- Fixed axle of the lower sprocket of a lift chain. It also slides to tighten the chain.
- Datum: inner face of a 3 mm steel wall. The stud passes through a slot in it, 12.5 mm wide, with 24 mm of travel along the chain.
- Sprocket: own bearing, bore 17, 12 mm wide, its middle 32 mm from the datum.
- Tightening screw: M8, parallel to the wall, axis 11 mm from the datum. It pulls the stud away from the drive.
- Once set, the stud is locked from outside the wall.
- Load: if the carriage is driven hard onto its lower stop, two chain strands pull 1,500 N each, 3,000 N in all.
- Dry, indoors; 200 a year.

The chain pulls at 32 mm from the wall and the screw holds at 11, so 3,000 N x 21 mm = 63 N m tries to tip the stud. A broad shoulder resists that.

The body is 30 mm across, which bridges the slot with about 8 mm on each side. Along the slot its seat ends 13.1 mm from the axis, so 63 N m needs 4.8 kN of clamping, or 68 MPa in the 9.5 mm relief behind the M12 thread. The relief lets the shoulder seat flat.

The body is 26 mm long, so that the sprocket's bearing stands with its middle at 32. The journal is 16.98 mm, with a circlip groove beyond the bearing. Its root is only 6 mm from the load and sees 37 MPa. The M8 thread goes right across the body at 11 mm.

All but that thread comes off the lathe, from C45 bar. It is then zinc plated.

The part in FreeCAD (millimetres):

```python
"""Idler stud."""

import FreeCAD as App
import Part
from FreeCAD import Vector

CIRCLIP = {16: (15.2, 1, 2.2, 3.7), 17: (16.2, 1, 2.3, 3.8), 20: (19, 1.2, 2.6, 4)}  # DIN 471: groove, thickness, width, lugs
LEAD_IN = 0.5
MAST_T = 3
CHAIN_X = 35
JACK_X = 14


def groove(d, z):
    """A circlip's groove whose lower flank lies at z."""
    return CIRCLIP[d][0], z, z + CIRCLIP[d][1] + 0.1


def steps(start, *runs):
    """Diameters and the height at which each ends, as (diameter, from, to); a groove interrupts its run."""
    out, z = [], start
    for run in runs:
        d, end, grooves = run[0], run[1], run[2:]
        for g in grooves:
            out += [(d, z, g[1]), g]
            z = g[2]
        out.append((d, z, end))
        z = end
    return out


IDLER_STUD = steps(-20, (12, -4), (9.5, 0), (30, CHAIN_X - MAST_T - 6), (16.98, CHAIN_X - MAST_T + 11, groove(17, CHAIN_X - MAST_T + 6.1)))


def flank(runs, lead_in=LEAD_IN):
    """(radius, z) along a row of diameters. Ends and steps get a lead-in, circlip grooves stay sharp."""
    points = []
    for k, (d, z0, z1) in enumerate(runs):
        for z, other, inward in ((z0, k - 1, 1), (z1, k + 1, -1)):
            step = (d - runs[other][0]) / 2 if 0 <= other < len(runs) else d
            c = min(lead_in, step / 2) if step > 0.6 and z1 - z0 > 3 * lead_in else 0
            points += [(d / 2 - c, z), (d / 2, z + inward * c)][::inward] if c else [(d / 2, z)]
    return points


def turned(outside):
    """A solid turned piece, its half section revolved about z."""
    corners = [(0, outside[0][1])] + flank(outside) + [(0, outside[-1][2])]
    points = [Vector(r, 0, z) for r, z in corners]
    face = Part.Face(Part.makePolygon(points + points[:1]))
    return face.revolve(Vector(0, 0, 0), Vector(0, 0, 1), 360)


stud = turned(IDLER_STUD)
# cross hole, right through the collar
hole = Part.makeCylinder(8 / 2, 32, Vector(0, -16, JACK_X - MAST_T), Vector(0, 1, 0))

result = stud.cut(hole)
Part.show(result)
```
